- Holds air tubes and sensor cables in place on the floor of a flat drive box, where a sensor flag sweeps overhead.
- Datum: the base's top face and the upright plane in which the lines run.
- Lines: up to three, 4 mm across, one above another at 6.5, 14.5 and 22.5 mm. The tubes are soft polyurethane. They are pressed in by hand from the side and must come out again for service.
- Base: one M3 thread, 7.5 mm from the lines' plane, on the side from which they are put in. Its washer is 7 mm across and 0.5 mm thick; the cap screw's head on it is 5.5 mm across and 3 mm high.
- Room: the drive's body stands 6 mm behind the lines' plane; the flag passes 29 mm above the base; the next holder stands 12 mm further along.
- Load: only the spring of bent tubes.
- Clean room, 15 to 30 °C. Each box takes three, so 120 a year.

With 120 a year a mould would not pay, so I gave the holder one constant section that can be milled from acetal plate lying flat. Acetal is smooth and tough, and doesn't cut into soft tube.

Each line sits in a 4 mm round seat behind a 3.2 mm mouth. The tube gives by 0.8 mm as it is pushed in, then fills the seat and stays. A 3 mm cutter fits through the same mouth.

The upright is 27 mm high, which leaves 2 mm under the flag. Its back lies 5.5 mm behind the lines, 0.5 mm clear of the drive's body, with 3.5 mm of material behind each seat. Along the lines it measures 8 mm, so the next holder has 4 mm of space.

A toe 3 mm thick takes the screw on the open side, where a driver reaches it from above. It ends 0.5 mm beyond the washer. The fillet of 1.5 mm in the corner starts just where the washer stops.

The lowest seat needs a low screw head in front of it. The cap screw's head reaches 6.5 mm above the base, level with the middle of that line, and leaves only 2.25 mm in front of the upright for a 4 mm tube: with the screw in, the tube can't be pressed in or taken out from the side. So I ask the box's designer for a button head in its place, ISO 7380 M3x8, 5.7 mm across and 1.65 mm high. The toe, its hole and the washer suit it. The button head's top lies at 5.15 mm, only 0.65 mm above the underside of the seated tube, and the soft tube rides over it.

The part in OpenSCAD (millimetres):

```openscad
// Tube holder. Three tubes or cables along x snap in from -y.

$fn = 96;

CLEAR_3 = 3.4;
BASE_T = 9;
BORE_Z = 23.5;
TUBE_D = 4;
HOLDER_T = 8;
HOLDER_W = 8;
HOLDER_H = 27;
HOLDER_FOOT = 3;
HOLDER_SCREW = 7.5;
HOLDER_LIP = 2.5;
HOLDER_TOE = 11.5;
HOLDER_MOUTH = 3.2;
HOLDER_R = 1.5;
HOLDER_PITCH = 8;
TUBE_Z = [BORE_Z - HOLDER_PITCH, BORE_Z, BORE_Z + HOLDER_PITCH];

eps = 0.01;

module profile() {
    difference() {
        // upright and foot, with the inner corner rounded
        offset(r = -HOLDER_R) offset(delta = HOLDER_R) union() {
            translate([-HOLDER_LIP, 0]) square([HOLDER_W, HOLDER_H]);
            translate([-HOLDER_TOE, 0]) square([HOLDER_TOE, HOLDER_FOOT]);
        }
        // tube seats and their mouths
        for (z = TUBE_Z) translate([0, z - BASE_T]) {
            circle(d = TUBE_D);
            translate([-TUBE_D, -HOLDER_MOUTH / 2]) square([TUBE_D, HOLDER_MOUTH]);
        }
    }
}

module holder() {
    difference() {
        rotate([90, 0, 90])
            linear_extrude(height = HOLDER_T, center = true) profile();
        // screw hole in the foot, for a button head: the lowest tube passes over it
        translate([0, -HOLDER_SCREW, -eps])
            cylinder(d = CLEAR_3, h = HOLDER_FOOT + 2 * eps);
    }
}

holder();
```
